The fastest compound gear of a micro servo takes the drive from the motor's pinion. Sizes in mm from the underside of its wheel, on its axis.

- Axle: fixed 1.5 pin. The gear rests on a boss 3.3 across with its top at z 0.6.
- Motor pinion: 9 teeth, module 0.2, 20°, shift +0.45, tips 2.34 across, centres 6.2, z −0.4 to 0.8. Reduction 52 : 9.
- Next wheel: 41 teeth, module 0.25, shift −0.48, tips 10.36 across, centres 6.4, z 1.45 to 2.95. Reduction 41 : 11.
- Another gear rests on this one's top face at z 3.2.
- Fixed walls lie 5.6 from the axis.

It turns at 3,500 rpm and carries 0.010 N·m at stall, lightly greased. The servo is sold in humid climates, and the gear must not bind there. 200,000 a year.

Load is small here: 0.010 N·m / 4.89 mm is about 2 N on the wheel. Filling the teeth is the harder problem, because at module 0.2 they are only a few tenths of a millimetre thick. Unfilled PA6 flows into them better than a glass-filled grade.

Nylon takes up water and grows, by about 0.7% in room air. The wheel is therefore moulded at 10.78 mm across the tips and conditioned to 10.85 mm before fitting. Very humid storage can still tighten a few trains, so idle current should be tested.

The face is 0.8 mm, and the boss needs a recess 0.6 mm deep in it. That would leave a web of only 0.2 mm. A hub of 3.6 mm radius on the upper side brings it to 0.6 mm and stops 0.25 mm below the next wheel.

The 11-tooth pinion runs up to z 3.2. The bore is 1.55 mm; its 0.05 mm of play suits the speed.

The part in build123d (millimetres):

```python
"""First gear."""

from collections import namedtuple
from functools import cache
from math import acos, cos, degrees, pi, radians, sin, tan
from build123d import *

LEAD_IN = 0.15  # at the mouths of small holes
Stage = namedtuple("Stage", "module pinion wheel centres shifts addenda backlash swell", defaults=[0])
STAGES = [
    Stage(0.2, 9, 52, 6.2, (0.45, 0.08), (0.9, 1.05), 0.04, swell=0.007),
    Stage(0.25, 11, 41, 6.4, (0.1, -0.48), (1.05, 0.7), 0.05),
    Stage(0.3, 8, 34, 6.4, (0.35, 0.0), (0.95, 0.9), 0.03),
    Stage(0.5, 9, 20, 7.4, (0.2, 0.12), (1.05, 0.78), 0.03),
]
PRESSURE_ANGLE, TIP_CLEARANCE, ROOT_ROUND = 20, 0.25, 0.45  # clearance and height of the round root in modules
SEAT_TOP = 19.0
CENTRE_PIN_D = 1.5
FIRST_PLAY = 0.05
WHEEL_GAP = 0.25
GATE_RECESS = 0.35
FIRST_FACE = 0.8
SECOND_FACE = 1.5
FIRST_Z, SECOND_Z = 18.4, 19.85  # undersides of the wheels
THIRD_Z = SECOND_Z + SECOND_FACE + WHEEL_GAP
FIRST_HUB_R = 3.6
FIRST_CUP = [(2.9, GATE_RECESS), (1.9, SEAT_TOP - FIRST_Z)]  # radius and depth of each step
ON_FLOOR = (Align.CENTER, Align.CENTER, Align.MIN)


def level(z):
    return Plane.XY.offset(z)


def polar(radius, angle):
    return radius * cos(angle), radius * sin(angle)


def tip_radius(mesh, member):
    return mesh.module * ((mesh.pinion, mesh.wheel)[member] / 2 + mesh.shifts[member] + mesh.addenda[member])


def tooth_plan(mesh, member, z, phase=0.0):
    """Involute teeth with round roots, of the pinion (0) or the wheel (1); one points along +x, or phase pitches further round."""
    module, teeth, shift = mesh.module, (mesh.pinion, mesh.wheel)[member], mesh.shifts[member]
    pitch_r, alpha, step = module * teeth / 2, radians(PRESSURE_ANGLE), 2 * pi / teeth
    base_r, tip_r, root_r = pitch_r * cos(alpha), tip_radius(mesh, member), mesh.centres - tip_radius(mesh, 1 - member) - TIP_CLEARANCE * module
    foot_r = root_r + ROOT_ROUND * module
    start_r = max(base_r, foot_r)
    thickness = module * (pi / 2 + 2 * shift * tan(alpha)) - mesh.backlash / 2

    def half(r):
        roll = acos(min(base_r / r, 1))
        return thickness / (2 * pitch_r) + tan(alpha) - alpha - tan(roll) + roll

    radii = [start_r + (tip_r - start_r) * (k / 4) ** 1.5 for k in range(5)]
    with BuildLine() as tooth:
        for side in (-1, 1):
            Spline(*(polar(r, side * half(r)) for r in radii))
            if start_r > foot_r:
                Line(polar(foot_r, side * half(foot_r)), polar(start_r, side * half(foot_r)))
        Line(polar(tip_r, -half(tip_r)), polar(tip_r, half(tip_r)))
        ThreePointArc(polar(foot_r, half(foot_r)), polar(root_r, step / 2), polar(foot_r, step - half(foot_r)))
    with BuildSketch(level(z)) as plan:
        make_face([turn * edge for turn in PolarLocations(0, teeth, phase * degrees(step)).local_locations for edge in tooth.edges()])
    return plan.sketch


def pinion_plan(stage, z):
    return tooth_plan(STAGES[stage], 0, z)


def wheel_plan(stage, z, driver_side):
    """A wheel as moulded, turned to mesh with its pinion, which stands on the +x or -x side."""
    mesh = STAGES[stage]
    phase = 0.5 + (mesh.wheel if driver_side < 0 else mesh.pinion) / 2
    moulded = mesh._replace(module=mesh.module / (1 + mesh.swell), centres=mesh.centres / (1 + mesh.swell))
    return tooth_plan(moulded, 1, z, phase)


def compound_gear(stage, driver_side, face, height, bore, cup=(), hub=None, grooves=()):
    """The wheel of one stage under the pinion of the next, running free on a pin. It stands on the floor of its cup."""
    bore_r, foot = bore / 2, cup[-1][1] if cup else 0
    with BuildPart() as gear:
        extrude(wheel_plan(stage, 0, driver_side), amount=face)
        extrude(pinion_plan(stage + 1, face), amount=height - face)
        if hub:
            radius, top = hub
            with Locations((0, 0, face)):
                Cone(radius, radius - 0.2, top - face, align=ON_FLOOR)
        for radius, depth in cup:
            Cone(radius, radius - depth * tan(radians(5)), depth, align=ON_FLOOR, mode=Mode.SUBTRACT)
        with Locations((0, 0, foot)):
            Cylinder(bore_r, height, align=ON_FLOOR, mode=Mode.SUBTRACT)
            Cone(bore_r + LEAD_IN, bore_r, LEAD_IN, align=ON_FLOOR, mode=Mode.SUBTRACT)
        for groove in grooves:
            revolve(groove_section(*groove), Axis.Z, mode=Mode.SUBTRACT)
    return gear.part


def groove_section(inner, outer, depth):
    """A ring in a wheel's underside, which cores it out or hides its gate."""
    lean = depth * tan(radians(5))
    with BuildSketch(Plane.XZ) as section:
        Polygon((inner, 0), (outer, 0), (outer - lean, depth), (inner + lean, depth), align=None)
        fillet(section.vertices().group_by(Axis.Y)[-1], 0.2)
    return section.sketch


@cache
def make_first_gear():
    return compound_gear(0, -1, FIRST_FACE, THIRD_Z - FIRST_Z, CENTRE_PIN_D + FIRST_PLAY, cup=FIRST_CUP, hub=(FIRST_HUB_R, SECOND_Z - WHEEL_GAP - FIRST_Z))


result = make_first_gear()
```
